The top rail of a miniature chair's back is what people see first and take hold of. It should be hollow towards the sitter, reach past both posts and hide their tops.

Datum: middle of its lower edge and of its thickness; x sideways, y rearwards, z up the rail, which leans with the back.

- Two posts, 2.5 mm wide, lie flat against its rear face at x ±17.19, y −0.96. They face inwards by 14.3°, flare outwards by 2.2° going up and end at about z 8. In front of that contact each has a shoulder 1.2 mm deep that rises to z 0.8 and must locate the rail.
- Five slats, 2.3 × 1 mm, end at z 2. Their centres there are x 0, ±5.95 and ±11.85, y 0, −0.26 and −1.04. They face the arc's centre and fan by 0, 1.1 and 2.2°.

A hand may push 2 N on the top edge, either way. Keep the width under 45 mm. We make 24 a year for indoor display.

The posts fix the curve: an arc of 68.3 mm radius puts the rear face flat on both. The rail is oak, 2.4 mm thick and 9.8 mm high, which covers the post tops by almost 2 mm. It is 38.8 mm wide below, about 1 mm past each post, and its ends flare with the posts to 39.6 mm.

Slat mortises are 2 mm deep, so the slats stand on their floors, with 0.67 mm of wood on either side. Two sockets, 0.8 mm deep and open at the back, take the posts' shoulders and leave about 1.2 mm in front.

Each post gives roughly 18 mm² of glue face. A forward pull of 2 N at one end peels it with 18 N·mm, at most about 0.9 N/mm².

The solid block is mortised first, while it is easy to hold, then the curve is routed. Grain runs sideways and crosses the surface at up to 17° at the ends. Edges are rounded 0.3 mm.

The part in FreeCAD (millimetres):

```python
"""Crest rail."""

from math import asin, atan, cos, degrees, radians, sin, tan

import FreeCAD as App
import Part
from FreeCAD import Vector

BACK_R, TOE = 61, 14.5  # the posts stand on an arc, each turned to face its centre
POST_W = 2.5
POST_LEAN = 12.5
NECK_L = 30  # up the front of each post, from the bend where it starts to lean back to the crest
LAP_D = 1.2
STRIP_T = 1
SLAT_W = 2.3
PLAY = 0.05  # room for glue in every joint
CORNER_R = 0.2
LEAN = 9  # of crest and slats alike, so that the slats stand in line with their mortises
CREST_W, CREST_H, CREST_T, CREST_EASE = 38.8, 9.8, 2.4, 0.3  # the width is that of its lower edge
SLATS, SLAT_PITCH, SLAT_FAN = 5, 5, 1.1  # degrees from slat to slat: round the crest's arc, and fanning out
CREST_MORTISE_D = 2
SOCKET_D = 0.8  # each post's shoulder is let into the crest, and locates it sideways
SIDES = (-1, 1)
SPAN = degrees(atan(tan(radians(TOE)) * cos(radians(LEAN))))
FLARE = degrees(asin(sin(radians(TOE)) * sin(radians(LEAN))))
LAP_ROOT_R = BACK_R + LAP_D * cos(radians(POST_LEAN)) + NECK_L * sin(radians(POST_LEAN))
LAP_ROOT_X = LAP_ROOT_R * sin(radians(TOE))
CREST_R = LAP_ROOT_X / sin(radians(SPAN)) - CREST_T / 2


def on_arc(body, radius, angle):
    """Move a body round a curved rail, so many degrees to the right of its middle."""
    return body.rotated(Vector(0, -radius, 0), Vector(0, 0, 1), -angle)


SLAT_NUMBERS = range(-(SLATS // 2), SLATS // 2 + 1)


def slat_mortise(n, depth):
    """Length, width and depth of a slat's mortise; it is longer by what the slat fans out in it."""
    return round(SLAT_W + PLAY + depth * tan(radians(abs(n) * SLAT_FAN)), 2), STRIP_T + PLAY, depth


def hollow(length, width, depth):
    """The wood that a mortise takes away, from its floor to well below the lower edge."""
    box = Part.makeBox(length, width, 2 * depth, Vector(-length / 2, -width / 2, -depth))
    return box.makeFillet(CORNER_R, [e for e in box.Edges if e.BoundBox.ZLength > depth])


# The crest: a curved band whose ends flare with the posts
top_half = CREST_W / 2 + CREST_H * tan(radians(FLARE))
outline = [(-CREST_W / 2, 0), (CREST_W / 2, 0), (top_half, CREST_H), (-top_half, CREST_H), (-CREST_W / 2, 0)]
front = Part.Face(Part.makePolygon([Vector(x, -CREST_R / 2, z) for x, z in outline])).extrude(Vector(0, CREST_R, 0))
centre = Vector(0, -CREST_R, 0)
band = Part.makeCylinder(CREST_R + CREST_T / 2, CREST_H, centre).cut(
    Part.makeCylinder(CREST_R - CREST_T / 2, CREST_H, centre)
)
crest = band.common(front).Solids[0]
crest = crest.makeFillet(CREST_EASE, crest.Edges)

# For the slats
for n in SLAT_NUMBERS:
    crest = crest.cut(on_arc(hollow(*slat_mortise(n, CREST_MORTISE_D)), CREST_R, n * SLAT_PITCH))

# The two sockets for the posts, which are open at the back
drift = SOCKET_D / 2 * tan(radians(FLARE))
for side in SIDES:
    socket = hollow(POST_W + 2 * PLAY, 2 * LAP_D + PLAY, SOCKET_D).translated(Vector(side * drift, CREST_T / 2, 0))
    crest = crest.cut(on_arc(socket, CREST_R, side * SPAN))

result = crest
Part.show(result)
```
